- Carries a drone's camera gimbal, hanging on four soft dampers that keep the rotors' vibration out of the picture.
- Datum: the craft's middle; x forward, y left, mm.
- Dampers: silicone balls at (72,18), (77,−44), (117,−30) and (130,−30). Each has a neck 6 across and 2 long that the plate sits in, between the ball and an 8 mm lip. Sharp edges cut them.
- Gimbal hanger, below: its end is 8 long in x and 14 wide, centred on (52,−21), with M2.5 threads at (52,−25) and (52,−17).
- Load: 0.217 kg of moving parts hangs from it, centred 50 ahead of the hanger's front face; a hard landing reaches about 19 g.
- Keep out of x 90 to 140, y −10 to 27, and of x 105 to 140 as far right as y −22: the camera swings up there.
- Outdoors, dry; 100 a year.

All the weight comes in at the hanger, behind every damper, so the plate works as a cantilever. On landing its moment at the hanger's screws is 0.217 × 19 × 9.81 × 54 = 2,200 N mm. Their two holes leave 14 mm of width there, and at 2 mm thick this gives about 230 MPa. Aluminium 6061-T6 yields at 276, so it holds, with little to spare. The dampers' necks fix the thickness.

A flat outline with six holes is a laser job, with no tool to pay for. From the wide part at the hanger, one strip runs left, one right and one forward to the dampers. The side strips are 12 mm wide, which leaves 3 mm beside each 6 mm hole. From x 108 on, the forward strip keeps to the right of y −24, clear of the camera. Corners are rounded to 4 mm.

After cutting, the plate is tumbled to take the edge off the damper holes, then anodised black.

CAD program (CadQuery, mm):

```python
"""Lower damper plate."""

import cadquery as cq

ROLL_Y = -21
ROLL_FACE = 56
HANGER_T, HANGER_PITCH = 8, 8
PLATE_T = 2
DAMPER_NECK = 6
PLATE_R = 4
DAMPERS = [(72, 18), (77, -44), (117, -30), (130, -30)]  # their middle lies over the gimbal's centre of mass, and the camera swings beside them
LOWER_PLATE = [(47, -12), (66, -8), (66, 24), (78, 24), (78, -8), (90, -12), (108, -25), (136, -24), (136, -36), (83, -36), (83, -50), (71, -50), (71, -34), (47, -30)]
CLEAR = {3: 3.4, 2.5: 2.9, 2: 2.4}  # clearance holes
HANGER_SCREWS = [(ROLL_FACE - HANGER_T / 2, ROLL_Y + y * HANGER_PITCH / 2) for y in (-1, 1)]

plate = (
    cq.Workplane("XY")
    .polyline(LOWER_PLATE)
    .close()
    .extrude(PLATE_T)
    .edges("|Z")
    .fillet(PLATE_R)
    .faces(">Z")
    .workplane(origin=(0, 0, PLATE_T))
    .pushPoints(DAMPERS)
    .hole(DAMPER_NECK)
    .faces(">Z")
    .workplane(origin=(0, 0, PLATE_T))
    .pushPoints(HANGER_SCREWS)
    .hole(CLEAR[2.5])
)

result = plate
```
